Behind a rotary table's motor hood sits a small connector box. A bent lid forms its top and back; this part supplies the rest. Lengths are from the hood's flange, heights from the housing's base, distances back from the hood's middle.

- Hood: 1.5 mm steel. Its wall is 69 back; its roof climbs from 181 high at the wall to 192 at the middle. The bend between wall and roof has a 3.5 mm outside radius.
- Lid: 1.5 mm steel, from 29 to 145 long. Its underside is 190.5 high and meets the roof 9.4 back. Its rear wall has its inner face 122.5 back and goes down to 115 high. The bend between them has a 2 mm inside radius.
- Nuts on the lid's rear wall reach from 33 to 141 long and down to 119 high.
- The hood's cable opening, with its trim, takes up 34 to 140 long.
- All joints tight to IP65 against coolant.
- 1,000 a year.

What is missing is a floor and two sides, and one sheet bent into a U gives all three with no seam at the lower corners. It is 1.5 mm DC01 like its neighbours, laser-cut, bent twice at 2 mm inside radius, welded in and powder coated with the hood.

The U is 116 mm wide outside, flush with the lid, and 113 mm inside. That leaves 2.5 mm beside the nuts and 3.5 mm beside the cable opening's trim. The floor's upper face, at 116.5 mm, is 2.5 mm below the nuts.

Above the hood's wall, each side continues forward as a nose that fills the wedge between the sloping roof and the level lid. It stops 17 mm back from the middle, where the wedge is still 1.2 mm high. Cut to a point, it would end in a sliver that burns away in welding; the weld fills the short gap instead.

The upper rear corners are rounded to 2 mm to nest in the lid's bend.

CAD program (build123d, mm):

```python
"""Box trough. x starts at its side nearest the hood's flange, 29 mm from it; y grows to the back, with the hood's middle at 84; z is the height from the housing's base."""

from build123d import *

SHEET = 1.5
BEND_R = 2
HOOD_Y, HOOD_HALF, HOOD_FLOOR_HALF, FLOOR_Z, KNEE_Z, EAVE_Z, RIDGE_Z = 84, 69, 55, 4, 20, 181, 192
ROOF_FALL = (RIDGE_Z - EAVE_Z) / HOOD_HALF
ROOF_SEAM = (HOOD_Y + 20, RIDGE_Z - 20 * ROOF_FALL)
HOOD_SIDE = [(HOOD_FLOOR_HALF, FLOOR_Z), (HOOD_HALF, KNEE_Z), (HOOD_HALF, EAVE_Z)]
HOOD_FRONT = [(HOOD_Y, FLOOR_Z), *[(HOOD_Y - y, z) for y, z in HOOD_SIDE], (HOOD_Y, RIDGE_Z), ROOF_SEAM]
HOOD_REAR = [ROOF_SEAM, *[(HOOD_Y + y, z) for y, z in HOOD_SIDE[::-1]], (HOOD_Y, FLOOR_Z)]
BOX_W = 116
BOX_BACK = 208
BOX_FLOOR = 115
BOX_TROUGH = [(BOX_W, RIDGE_Z - SHEET), (BOX_W, BOX_FLOOR), (0, BOX_FLOOR), (0, RIDGE_Z - SHEET)]
BOX_NOSE_Y = 101


def bent(path, thick=SHEET, radius=BEND_R):
    """Section of a sheet that lies to the right of the path."""
    legs = [Vector(b) - Vector(a) for a, b in zip(path, path[1:])]
    with BuildSketch() as section:
        with BuildLine():
            FilletPolyline(*path, radius=[radius + thick * (a.cross(b).Z < 0) for a, b in zip(legs, legs[1:])])
            offset(amount=thick, side=Side.RIGHT)
        make_face()
    return section.sketch


def hood_outline():
    with BuildSketch() as outline:
        Polygon(*(HOOD_FRONT[1:-1] + HOOD_REAR[1:-1])[::-1], align=None)
        fillet(outline.vertices(), BEND_R + SHEET)
    return outline.sketch


with BuildPart() as trough:
    with BuildSketch(Plane.XZ.offset(SHEET - BOX_BACK)):
        add(bent(BOX_TROUGH))
    extrude(amount=BOX_BACK - SHEET - BOX_NOSE_Y, dir=(0, -1, 0))
    with BuildSketch(Plane.YZ):  # its sides are cut to the hood's roof and wall
        add(hood_outline())
    extrude(amount=BOX_W, mode=Mode.SUBTRACT)
    fillet(trough.edges().filter_by(Axis.X).group_by(Axis.Z)[-1].group_by(Axis.Y)[-1], BEND_R)

result = trough.part
```
